On top of the robot's column a worm gearbox turns the lift chain's sprocket. It stands on the head plate, and your part keeps it from turning: 380 N m at peak, about the output axis.

Zero is the gearbox's side face and its axis, 86 mm above the plate. The face has eight M8 threads on a 115 mm circle, the first at the top, and a 45 mm hub standing 4 mm proud. Beside it turns the sprocket, 160 mm across, from 22.7 mm off the face and down to 6 mm above the plate. The chain on it runs from 17 mm off the face, at 68 to 84 mm radius. It drops through an opening in the plate that reaches from 10 to 66 mm off the face and from 54 to 98 mm behind the axis. The motor's flange overhangs the face by 9 mm, 104 to 120 mm behind the axis, and its underside is 96 mm above the plate. The plate is free to 250 mm behind the axis and, as far as two eye bolts, to 107 mm off the face; there it can be tapped where you like. Sixty a year.

The torque lies in the plane of the gearbox's face, so a flat plate against that face carries it on edge. The only trouble is where to put the foot, because directly beside the gearbox the sprocket leaves only 6 mm over the plate, and behind that comes the chain's opening. I run the upright back past the opening and bend the foot out from 119 to 209 mm behind the axis.

Two M10 screws hold it there, 139 and 189 mm back. At their mean lever of 164 mm, 380 N m makes 2.3 kN. That is the lift at the upright. The screws stand 63 mm out from its middle and 24 mm short of the foot's edge, on which the foot pries, so the two together can see 2.32 x 87 / 24 = 8.4 kN. Tightened M10 screws of class 8.8 clamp with over 20 kN each, so they hold. The foot bends with up to 2.32 kN x 63 mm = 146 N m. Across the two holes 68 x 10 mm is left, which makes 129 N/mm², and S235 yields at 235.

It is one piece of 10 mm S235, laser-cut and bent once with a 12 mm inside radius. The screw holes are drilled after bending, so the bend's spread doesn't move them. The tail is about 80 mm high where it passes under the motor's flange at 96. A 52 mm hole clears the hub. With 10 mm of plate, the M8 heads reach 18 mm out, but they stay inside the chain's radius and 4.7 mm short of the sprocket.

CAD program (CadQuery, mm):

```python
"""Gearbox bracket. The gearbox's face is x = 0, the head plate's top is z = 0, and the gearbox's axis stands 86 mm over the origin."""

import cadquery as cq

CLEAR = {3: 3.4, 4: 4.5, 5: 5.5, 6: 6.6, 8: 9, 10: 11, 12: 13.5, 16: 17.5}
WORM_HALF, WORM_CIRCLE = 86, 115

# on the gearbox's side face, with its foot behind
THICK, BEND = 10, 12
R, BORE = 76, 52
TAIL, TAIL_H = 209, 80
FOOT_FROM, FOOT = 119, 92
SCREWS = [(68, 139), (68, 189)]

BRACKET_KNEE = THICK + BEND


def angle(thick, bend, leg_x, leg_y, length, y):
    """A sheet bent square: its outer corner on the y axis, its legs along +x and +z, running forward from y."""
    knee = thick + bend
    return (
        cq.Workplane("XZ", origin=(0, y, 0))
        .moveTo(leg_x, 0)
        .lineTo(leg_x, thick)
        .lineTo(knee, thick)
        .tangentArcPoint((thick, knee), relative=False)
        .lineTo(thick, leg_y)
        .lineTo(0, leg_y)
        .lineTo(0, knee)
        .tangentArcPoint((knee, 0), relative=False)
        .close()
        .extrude(length)
    )


upright = (
    cq.Workplane("YZ")
    .moveTo(-R, WORM_HALF)
    .lineTo(-R, BRACKET_KNEE + 8)
    .lineTo(FOOT_FROM, BRACKET_KNEE + 8)
    .lineTo(FOOT_FROM, BRACKET_KNEE)
    .lineTo(TAIL, BRACKET_KNEE)
    .lineTo(TAIL, BRACKET_KNEE + 20)
    .lineTo(FOOT_FROM, TAIL_H)
    .lineTo(R, WORM_HALF)
    .threePointArc((0, WORM_HALF + R), (-R, WORM_HALF))
    .close()
    .moveTo(0, WORM_HALF)
    .circle(BORE / 2)
    .extrude(THICK)
)

foot = angle(THICK, BEND, FOOT, BRACKET_KNEE + 1, TAIL - FOOT_FROM, TAIL)

gearbox_holes = (
    cq.Workplane("YZ", origin=(0, 0, WORM_HALF))
    .polarArray(WORM_CIRCLE / 2, 45, 360, 4)
    .circle(CLEAR[8] / 2)
    .extrude(THICK)
)

foot_holes = cq.Workplane("XY").pushPoints(SCREWS).circle(CLEAR[10] / 2).extrude(THICK)

result = upright.union(foot).cut(gearbox_holes).cut(foot_holes)
```
